- Foot of a cart's left handle post; it joins the post to the base.
- Datum: the post's centre, on the base's flat top. x points backwards, y outwards.
- Post: steel tube 50 x 30 x 2, long side along x, leaning back 14°. Its foot covers about 52 x 30 mm around the datum, at most 15 mm above the base.
- Base: an 8 mm steel ear with 9 mm holes for M8 at (-21, -50), (21, -50) and (20, -103), reached only from below.
- A 4 mm brake cable comes down the post and goes on into a castor's hollow stem at (-7, 5).
- Load: 175 N m from the handle, forwards or backwards.
- The handle comes off for shipping. 30 needed a year.

The post needs a weldable foot and the base needs a joint that comes apart, so this is a 12 mm plate of S235, welded to the post and tapped M8 in three places. Screws of 16 mm come up through the 8 mm ear and have 8 mm of thread, one diameter.

- With the handle pulled back, the plate tips on its rear edge and the front screw takes most of the load: about 3.1 kN, or 85 MPa on an M8.
- The outline leaves at least 5 mm around the post for the weld, and tapers towards the single third screw.
- The cable's hole is 22 mm. The stem is 8.6 mm off centre, and with half the cable that makes 10.6 mm, just inside the hole's radius.

The underside also has a duct 14 wide and 9 deep, running 83 mm inwards from the hole. Nothing runs in it on this side, and the base has no hole at its end: it only mirrors the right shoe's duct, which takes the console's cables. The shoe is milled from both sides, underside first, and coated with the handle.

CAD program (CadQuery, mm):

```python
"""Left shoe. The post's centre is at (435, 395); z = 0 is the base's flat top."""

import cadquery as cq

POST_X = 435
POST_Y = 395
SHOE_T = 12
SHOE = [(466, 264), (466, 421), (402, 421), (402, 328)]
SHOE_SCREWS = [(414, 345), (456, 345), (455, 292)]
SHOE_DUCT, DUCT_W, DUCT_DEEP, DUCT_HOLE = (POST_X, 312), 14, 9, 22


def drill(points, d, depth):
    return cq.Workplane("XY").pushPoints(points).circle(d / 2).extrude(depth)


shoe = cq.Workplane("XY").polyline(SHOE).close().extrude(SHOE_T)
for (x, y), r in zip(SHOE, (4, 14, 14, 8)):
    shoe = shoe.edges(cq.selectors.NearestToPointSelector((x, y, SHOE_T / 2))).fillet(r)

duct = (
    cq.Workplane("XY")
    .center(POST_X, (POST_Y + SHOE_DUCT[1]) / 2)
    .slot2D(POST_Y - SHOE_DUCT[1] + DUCT_W, DUCT_W, 90)
    .extrude(DUCT_DEEP)
)

shoe = (
    shoe.cut(drill([(POST_X, POST_Y)], DUCT_HOLE, SHOE_T))
    .cut(duct)
    .cut(drill(SHOE_SCREWS, 8, SHOE_T))
)

result = shoe
```
